Leaves fall from a wide hopper into a shredding drum that lies behind a fan housing. This piece forms the front and both sides of the chute between them; a separate panel closes the back.

Datum: the floor under the engine's shaft, at the machine plate's front face. x right, y back, z up.
- Upper hopper, outside, at z = 720: x -173 to 220, front at y = -60. It ends at z = 702. Rivets of 3 mm at z = 711: five in front (x = -103 to 137, every 60) and three each side (y = 30, 94, 158).
- Drum throat at z = 526: spout inside x -33 to 161, front at y = 74. One M8 bolt each side at y = 148, z = 545.
- Back panel starts at y = 194.
- Fan housing below: top at z = 607 back to y = 72, its rim at z = 631 back to y = 7.
- The handle above passes down 250 N, acting at y = 345, z = 1,138.
- Damp leaves. 3,000 a year.

The chute must shrink, shift to the right and step back over the fan housing, all in smooth faces that leaves can slide on. That is a shape for a press: DC01 sheet, 1.2 mm, drawn forward from the open back, trimmed and pierced. Leaving the back open lets the tool in; the back panel is welded on afterwards.

The piece runs from z = 720 down to 526. Its top fits outside the upper hopper with an 18 mm lap, so falling leaves meet no upward edge. The right side, and both sides of the spout, lean 17 degrees from upright. Eleven rivet holes are 3.5 mm, to allow for scatter between pressings, and two 9 mm holes take the throat bolts.

There are two weak spots. Above the fan housing the front wall flattens to about 22 degrees, where wet leaves may hang. And the handle's load, which acts 197 mm behind the throat bolts, makes 250 N x 0.197 m = 49 N m there, a lot for thin sheet; it is to be tested.

The part in FreeCAD (millimetres):

```python
"""Hopper funnel."""

import math
import FreeCAD as App
import Part
from FreeCAD import Vector

CLEAR = {4: 4.5, 6: 6.6, 8: 9, 12: 13}  # clearance holes
RIVET_HOLE = 3.5
PLATE_T = 5
FAN_DEPTH = 67
FAN_BACK = PLATE_T + FAN_DEPTH
HOPPER_T = 1.2
HOPPER_HALF, HOPPER_FRONT, THROAT_BACK, SIDE_SLOPE = 253, -105, 212, 17
CREASE_Z, SEAM_Z, LAP, THROAT_Z, THROAT_LEFT, SPOUT_Z = 828, 720, 18, 606, -58, 526
THROAT_FRONT = FAN_BACK + 2
BELLY = [(-HOPPER_HALF, HOPPER_FRONT, CREASE_Z), (-173, -60, SEAM_Z), (-108, 10, 657), (-76, 60, 634), (THROAT_LEFT, THROAT_FRONT, THROAT_Z)]  # front left edge
FRONT_R, BACK_R, SPOUT_R = 55, 14, 16  # corners in plan
FUNNEL_SEAM = THROAT_BACK - BACK_R - 4
RIVET_PITCH = (60, 64)
RIVET_MIDDLE = (17, 94)
THROAT_BOLT_Z = 545


def sin(angle): return math.sin(math.radians(angle))


def cos(angle): return math.cos(math.radians(angle))


def tan(angle): return math.tan(math.radians(angle))


def wall_section(z, walls, radii, inset, slopes, closing=0):
    """Left, right, front and back wall at z, each moved in by inset square to its slope; closing: how fast the front radius shrinks."""
    moves = [inset * math.hypot(1, s) for s in slopes]
    left, right = walls[0] + moves[0], walls[1] - moves[1]
    front, back = walls[2] + moves[2], walls[3] - moves[3]

    def corner_radius(i, j):
        across = inset * math.hypot(1, (slopes[i] + slopes[j]) * cos(45) - closing * (j == 2) * tan(22.5))
        return radii[j - 2] - ((moves[i] + moves[j]) * cos(45) - across) / tan(22.5)

    fl, fr, bl, br = (corner_radius(i, j) for i, j in ((0, 2), (1, 2), (0, 3), (1, 3)))
    corners = (
        (right - fr, front + fr, fr, -90),
        (right - br, back - br, br, 0),
        (left + bl, back - bl, bl, 90),
        (left + fl, front + fl, fl, 180),
    )
    arcs = [[Vector(x + r * cos(start + turn), y + r * sin(start + turn), z) for turn in (0, 45, 90)]
            for x, y, r, start in corners]
    edges = []
    for k, arc in enumerate(arcs):
        edges.append(Part.LineSegment(arcs[k - 1][2], arc[0]).toShape())
        edges.append(Part.Arc(*arc).toShape())
    return Part.Wire(edges)


def right_wall(z): return HOPPER_HALF - (CREASE_Z - z) * tan(SIDE_SLOPE)


def left_wall(z): return THROAT_LEFT + (THROAT_Z - z) * tan(SIDE_SLOPE)


THROAT_SIDES = [(Vector(wall(THROAT_BOLT_Z), 148, THROAT_BOLT_Z), Vector(-way * cos(SIDE_SLOPE), 0, sin(SIDE_SLOPE)))
                for wall, way in ((right_wall, 1), (left_wall, -1))]


def hopper_form(inset):
    """The inside of the funnel, up to the crease, moved in by inset."""
    side = tan(SIDE_SLOPE)
    curve = Part.BSplineCurve()
    curve.interpolate(Points=[Vector(*p) for p in BELLY], InitialTangent=Vector(0.65, 0.25, -1), FinalTangent=Vector(side, 0, -1))
    edge = curve.toShape()
    length = curve.length()
    belly = []
    for k in range(25):
        u = curve.parameterAtDistance(length * k / 24, curve.FirstParameter)
        at, way, shrink = edge.valueAt(u), edge.tangentAt(u), (FRONT_R - SPOUT_R) * (k / 24) ** 3
        closing = 3 * (FRONT_R - SPOUT_R) * (k / 24) ** 2 / length / -way.z
        z, slopes = (at.z, (-way.x / way.z, side, -way.y / way.z, 0)) if k else (at.z + inset / 4, (0, 0, 0, 0))  # the crease is mitred
        belly.append(wall_section(z, (at.x, right_wall(at.z), at.y, THROAT_BACK), (FRONT_R - shrink, BACK_R), inset, slopes, closing))
    low = SPOUT_Z - 15
    end = wall_section(low, (left_wall(low), right_wall(low), THROAT_FRONT, THROAT_BACK), (SPOUT_R, BACK_R), inset, (side, side, 0, 0))
    upper = Part.makeLoft(belly, True, False, False, 8)
    lower = Part.makeLoft([belly[-1], end], True, True)
    faces = [f for f in upper.Faces if f.BoundBox.ZMax > THROAT_Z + 1]
    faces += [f for f in lower.Faces if f.BoundBox.ZMin < THROAT_Z - 1]
    skin = Part.Compound(faces)
    skin.sewShape()
    return Part.makeSolid(skin.Shells[0])


def rivet_seats(form):
    """On the lap between the tiers, with z outward."""
    x, y = RIVET_MIDDLE
    rays = [((x + RIVET_PITCH[0] * k, y), (0, -1, 0)) for k in range(-2, 3)]
    rays += [((x, y + RIVET_PITCH[1] * k), (way, 0, 0)) for way in (1, -1) for k in range(-1, 2)]
    seats = []
    for at, way in rays:
        start = Vector(*at, SEAM_Z - LAP / 2)
        ray = Part.makeLine(start, start + Vector(*way) * 500)
        inner = ray.common(form).Edges[0]
        hit = inner.valueAt(inner.LastParameter)
        spot = Part.Vertex(hit)
        face = min(form.Faces, key=lambda f: f.distToShape(spot)[0])
        seats.append((hit, face.normalAt(*face.Surface.parameter(hit))))
    return seats


inside = hopper_form(0)

# between the spout's end and the seam with the upper tier, in front of the back seam
room = Part.makeBox(
    2 * HOPPER_HALF, FUNNEL_SEAM - HOPPER_FRONT, SEAM_Z - SPOUT_Z, Vector(-HOPPER_HALF, HOPPER_FRONT, SPOUT_Z)
)

result = hopper_form(-HOPPER_T).common(room).cut(inside)

for d, seats in ((RIVET_HOLE, rivet_seats(inside)), (CLEAR[8], THROAT_SIDES)):
    for at, way in seats:
        result = result.cut(Part.makeCylinder(d / 2, 8, at - way * 4, way))

Part.show(result)
```
